The hub joins a turning table to its spindle. Heights count from the spindle's shoulder, above which a 40 mm nose stands 62 mm high, with a key 12 mm wide that projects by 3. A 6 mm steel plate with a 70 mm hole has its top at 47 mm; 25 mm bars lie on it, and on these a 15 mm disc with a 60 mm bore. A cap above clamps the disc. On a 95 mm circle lie six M8 screws for the plate, every 60 degrees from the key; three M8 screws up to the cap at 30, 150 and 270 degrees; two 8 mm dowels at 210 and 330; and, at 90, a live 12 mm copper rod that must not touch. The drive reverses its torque at every stop and trips at 120 N m; leaning adds 300 N m of tilt. 200 a year.

Torque that reverses at each stop would hammer any play open, so the hub needs a close bore and a way to lock it. It is turned from C45, then broached for the key. At 120 N m the key's side sees 6 kN over about 99 mm2, or 61 MPa. Two M10 set screws at right angles, one on the key, take out what play is left.

The 120 mm flange is 25 mm thick, as high as the bars, so plate and disc both lie flat on it. A 70 mm boss below centres the plate. A 60 mm spigot above centres the disc and ends 3 mm below its top, so that the cap presses on the disc and not on the hub.

The flange has six M8 threads, three 9 mm holes, two dowel holes for a press fit, and a 16 mm hole that leaves 2 mm of air round the copper rod.

The model, in CadQuery:

```python
"""Table hub. Keyed on the spindle, where two set screws take out all play; spider plate under its flange, disc on top; z = 0 is its foot."""

import math
import cadquery as cq

CLEAR = {3: 3.4, 4: 4.5, 5: 5.5, 6: 6.6, 8: 9, 10: 11, 12: 13.5}  # ISO 273, medium
TIGHT = 0.03  # interference of a pressed seat


def cos(angle):
    return math.cos(math.radians(angle))


def sin(angle):
    return math.sin(math.radians(angle))


def polar(radius, angles):
    return [(radius * cos(a), radius * sin(a)) for a in angles]


DISC_T = 15
TABLE_Z = 815
DISC_Z = TABLE_Z - DISC_T
BAR = 25
SPIDER_Z = DISC_Z - BAR
HUB_D = 120
HUB_BOSS = 70
HUB_SPIGOT = 60
HUB_Z = 728
HUB_TOP, HUB_CIRCLE = TABLE_Z - 3, 47.5
HUB_BOLTS, HUB_DOWELS, CAP_BOLTS = polar(HUB_CIRCLE, range(0, 360, 60)), polar(HUB_CIRCLE, (210, 330)), polar(HUB_CIRCLE, (30, 150, 270))
HUB_SCREW_Z, HUB_SCREW_WAYS = 748, ("YZ", "XZ")  # two M10 set screws at right angles, one on the key
RETURN_AT = (0, HUB_CIRCLE)
RETURN_HOLE = 16
SPINDLE_NOSE = 40
NOSE_KEY = (12, 8, 45, 5, 760)


flange, seat, top = SPIDER_Z - HUB_Z, DISC_Z - HUB_Z, HUB_TOP - HUB_Z
width, height, _, depth, _ = NOSE_KEY

outline = [(SPINDLE_NOSE, 0), (HUB_BOSS, 0), (HUB_BOSS, flange), (HUB_D, flange), (HUB_D, seat), (HUB_SPIGOT, seat), (HUB_SPIGOT, top), (SPINDLE_NOSE, top)]
hub = (
    cq.Workplane("XZ")
    .polyline([(d / 2, z) for d, z in outline])
    .close()
    .revolve(360, (0, 0), (0, 1))
)
hub = hub.faces("<Z or >Z").edges().chamfer(1)
hub = hub.edges(cq.selectors.RadiusNthSelector(-1)).chamfer(1)

hub = hub.cut(
    cq.Workplane("XY").box(SPINDLE_NOSE / 2 + height - depth + 0.3, width, top, centered=(False, True, False))
)

for points, d in (
    (HUB_BOLTS, 8),
    (CAP_BOLTS, CLEAR[8]),
    ([RETURN_AT], RETURN_HOLE),
    (HUB_DOWELS, 8 - TIGHT),
):
    hub = hub.cut(cq.Workplane("XY", origin=(0, 0, flange)).pushPoints(points).circle(d / 2).extrude(BAR))

for way in HUB_SCREW_WAYS:
    hub = hub.cut(cq.Workplane(way, origin=(0, 0, HUB_SCREW_Z - HUB_Z)).circle(10 / 2).extrude(HUB_BOSS))

result = hub
```
